The enrober's stand is 650 mm square outside, on four legs of 40 mm square tube set flush in the corners. We need the member that ties two legs together at the top, along the infeed and the exit side. It stands on the leg tops, 620 mm above the floor, and the machine's housing rests on it at 660 mm. Two other rails meet it at the corners, on the same level. The housing is held by two upright M6 bolts, 80 mm from each end of the rail on its centre line. They run in welded sleeves, 12 mm outside and 40 mm long. Housing, fittings and a full tank put about 600 N on each rail. It is washed down daily, and the ends must not hold water. We need 80 a year.

Leg tops and housing leave exactly 40 mm of height, so I take 40 mm square tube in stainless 304 and saw it to 650 mm. With a 1.5 mm wall, 600 N spread over the 610 mm between leg centres gives 600 × 610 / 8 / 2,750 = 17 MPa, so nothing heavier is needed.

Both ends are mitred at 45 degrees. Butted rails would leave an open tube end at every corner; mitred ones close each other when the seam is welded.

Two 12 mm holes go through top and bottom walls, 80 mm from each end, for the sleeves. Welded in at both walls, a sleeve takes the bolt's clamping force, which would otherwise dish a 1.5 mm wall. Sawing and drilling are all it takes.

The part in OpenSCAD (millimetres):

```openscad
// End rail, drawn standing on one end: z runs along it from the tip of its long side.
// In the stand y points up, and the long side, at -x, faces outward.

$fn = 96;

TUBE = 40;
TUBE_WALL = 1.5;
SIDE = 650;
BASE_BOLT_INSET = 80;
SLEEVE_D = 12;

size = TUBE;
length = SIDE;
holes = [BASE_BOLT_INSET, SIDE - BASE_BOLT_INSET];
eps = 0.01;

module rounded_square(size, r) {
    offset(r = r)
        square(size - 2 * r, center = true);
}

module square_tube(size, length) {
    linear_extrude(height = length)
        difference() {
            rounded_square(size, 2 * TUBE_WALL);
            rounded_square(size - 2 * TUBE_WALL, TUBE_WALL);
        }
}

// The rail as seen from above in the stand, with a 45 degree mitre at both ends.
module mitred_side() {
    reach = size / 2 + eps;
    rotate([90, 0, 0])
        linear_extrude(height = 2 * size, center = true)
            polygon([
                [-reach, -eps],
                [reach, size + eps],
                [reach, length - size - eps],
                [-reach, length + eps]
            ]);
}

difference() {
    intersection() {
        translate([0, 0, -eps])
            square_tube(size, length + 2 * eps);
        mitred_side();
    }
    for (z = holes)
        translate([0, 0, z])
            rotate([90, 0, 0])
                cylinder(d = SLEEVE_D, h = 2 * size, center = true);
}
```
